The control panel of a wet-floor cleaning machine has nine push keys above a circuit board. One part should form all nine keys and keep splashes off the switches.

- The panel is 2 mm steel with nine round holes of 12.8 mm.
- From the centre of the key field, six holes are at x = -24, -6 and 12 mm with y = ±14 mm. Three are at x = 28 mm with y = -20, 0 and 20 mm.
- The board, 82 mm square about the same centre, lies 6 mm below the panel's underside. A switch stands under each hole, its top 5.1 mm above the board.
- Four posts, 4.2 mm thick, join board and panel at x and y = ±35 mm.
- Keys must be easy to find with a gloved finger and must not press a switch at rest.
- 300 a year.

Nine keys and a seal in one piece call for a soft rubber, and silicone stands up to water and detergent. It is pressed in a mould that parts at the face lying against the panel.

The mat is 76 × 60 mm. At 60 mm wide it passes between the posts with 2.9 mm to spare on each side. A rim 2 mm thick and 6.4 mm high fills the 6 mm gap between board and panel all round the switches.

The posts hold the rim squeezed by 0.4 mm, and this keeps splashes out. A 6 mm rim would only touch board and panel. Moulded just 0.2 mm low, it would let water creep past and let the mat sink onto the switches; at 6.4 mm, a rim 0.2 mm low is still squeezed by 0.2 mm. The program draws the rim free, with the extra 0.4 mm toward the board, so skin and recesses keep their depths below the panel.

Inside the rim only a 1.3 mm skin remains, which gives under a finger. The keys are 12 mm thick, 0.4 mm clear of their holes all round, and stand 1.5 mm above the panel so that a glove can feel them.

Under each key an 8 mm recess goes 0.6 mm deeper than the skin's underside. This leaves 0.2 mm above the switch, so no key presses at rest.

CAD program (FreeCAD, mm):

```python
"""Key mat."""

import FreeCAD as App
import Part
from FreeCAD import Vector


def grid(us, vs):
    return [(u, v) for u in us for v in vs]


PANEL_T = 2
BOARD_GAP = 6
RIM_HIGH = BOARD_GAP + 0.4  # drawn free; the posts squeeze it into the gap
KEY_D = 12
KEYS = grid((-24, -6, 12), (-14, 14)) + grid([28], (-20, 0, 20))


def pad(w, h, r, start, end):
    """A centred block from z = start to end, its upright edges rounded by r."""
    box = Part.makeBox(w, h, end - start, Vector(-w / 2, -h / 2, start))
    upright = [e for e in box.Edges if e.BoundBox.ZLength > (end - start) / 2]
    return box.makeFillet(r, upright)


def rounds(centres, d, start, end):
    """Cylinders along z from start to end."""
    return [Part.makeCylinder(d / 2, end - start, Vector(u, v, start)) for u, v in centres]


part = pad(76, 60, 3, -RIM_HIGH, 0)
part = part.cut(pad(72, 56, 1, -RIM_HIGH, -1.3))
part = part.multiFuse(rounds(KEYS, KEY_D, 0, PANEL_T + 1.5)).removeSplitter()
part = part.cut(rounds(KEYS, 8, -RIM_HIGH, -0.7))  # 0.2 above each switch

result = part
Part.show(result)
```
